Ten magnets turn with a servo motor's shaft. The part between them has to carry their flux and their torque.

From the shaft's axis:
- Magnets: 5.8 mm wide, 30 mm long, flat underneath, their undersides 9.3 mm from the axis, evenly spaced, bonded on. Remanence is 1.3 T, and polarity alternates.
- Shaft: steel, seat 9.015 mm across and 30 mm long, ending at a 10.5 mm collar. The part is pushed on from the other end.
- Peak torque 1.11 N m, speed to 6000 rpm, temperature about 100 °C.
- Inertia is welcome; the motor is meant to run steadily with heavy loads.
- 100,000 a year.

The shape is a plain prism, a ten-sided bar with a hole, which suits pressing and sintering: the die forms all ten flats at once and nothing is milled. The field hardly changes in a core that turns with its magnets, so solid sintered steel will do in place of thin sheets.

Flats are 18.6 mm apart. With 0.3 mm corner radii each is about 5.85 mm wide, just enough for a magnet. That leaves 4.8 mm of steel above the bore. Even at full remanence the flux there is 5.8 x 1.3 / 2 / 4.8 = 0.8 T, well short of saturation. The steel is left solid, since its inertia is wanted.

The bore is sized to 9 mm, a 0.015 mm press on the shaft. Over 30 mm of length this holds many times 1.11 N m without a key. A 0.3 mm chamfer at the leading end starts it squarely.

The model, in FreeCAD:

```python
"""Rotor core. One flat for each magnet."""

import math

import FreeCAD as App
import Part
from FreeCAD import Vector

LEAD_IN = 0.3
CORE_BORE = 9
POLES = 10
ROTOR_L = 30
CORE_FLATS = 18.6


def core_section():
    corner_r = CORE_FLATS / 2 / math.cos(math.pi / POLES)
    angles = [math.radians((2 * i + 1) * 180 / POLES) for i in range(POLES)]
    points = [Vector(corner_r * math.cos(a), corner_r * math.sin(a), 0) for a in angles]
    return Part.Face(Part.makePolygon(points + [points[0]]))


core = core_section().extrude(Vector(0, 0, ROTOR_L))
corners = [e for e in core.Edges if abs(e.CenterOfMass.z - ROTOR_L / 2) < 0.01]
core = core.makeFillet(0.3, corners)

core = core.cut(Part.makeCylinder(CORE_BORE / 2, ROTOR_L))
core = core.cut(
    Part.makeCone(CORE_BORE / 2, CORE_BORE / 2 + LEAD_IN, LEAD_IN, Vector(0, 0, ROTOR_L - LEAD_IN))
)

result = core
Part.show(result)
```
